On a wood drilling machine, the depth of the hole is set by a stop beside the moving carriage. A part on the carriage's frame must reach down and meet that stop.

- Datum: the centre of the frame's upright side edge, which is 12 mm high and 44 mm long. It has two M6 threads, 14 mm deep, 14 mm ahead of and behind the datum.
- The stop is a steel ring of 18 mm diameter. Its axis is square to the edge and 45 mm below the datum.
- The striking edge must lie 10 mm ahead of the datum.
- Room beside the frame: from the edge's plane to 9 mm outward, where a knob begins.
- The blow is up to 390 N, backward along the frame.
- Dusty workshop, indoors.
- One per machine, 300 a year.

The blow lies in the plane of the frame's edge, so a flat plate takes it on its strong side and needs no bend. It is laser-cut from 8 mm S235, tumbled and zinc plated. Eight millimetres leaves 1 mm to the knob.

The head is 44 mm wide, to hold the two screws, and tapers to a 20 mm finger, whose front edge is the striking edge. The finger reaches 54 mm down, to the lowest point of the ring, so it meets the ring at its widest.

Where the taper ends, 25 mm above the blow, bending is 390 × 25 = 9,750 Nmm on 533 mm³, or 18 MPa. The plate hardly flexes, which keeps the depth repeatable. The screws, 28 mm apart, see 390 × 45 / 28 = 630 N each from the turning effect. The friction under a tight M6 screw holds that, so the 6.6 mm holes do not let the finger shift.

CAD program (OpenSCAD, mm):

```openscad
// Depth finger.

$fn = 96;

FINGER_T = 8;
FINGER_W = 20;
DEPTH_SCREWS = [-14, 14];

eps = 0.01;

half = [[22, 8], [22, -8], [FINGER_W / 2, -20], [FINGER_W / 2, -54]];

module outline() {
    polygon(concat(
        half,
        [for (i = [len(half) - 1 : -1 : 0]) [-half[i][0], half[i][1]]]
    ));
}

module finger() {
    difference() {
        // round every corner except the two inner ones at the neck
        linear_extrude(FINGER_T)
            offset(r = 3) offset(delta = -3)
                outline();

        for (x = DEPTH_SCREWS)
            translate([x, 0, -eps])
                cylinder(d = 6.6, h = FINGER_T + 2 * eps);
    }
}

finger();
```
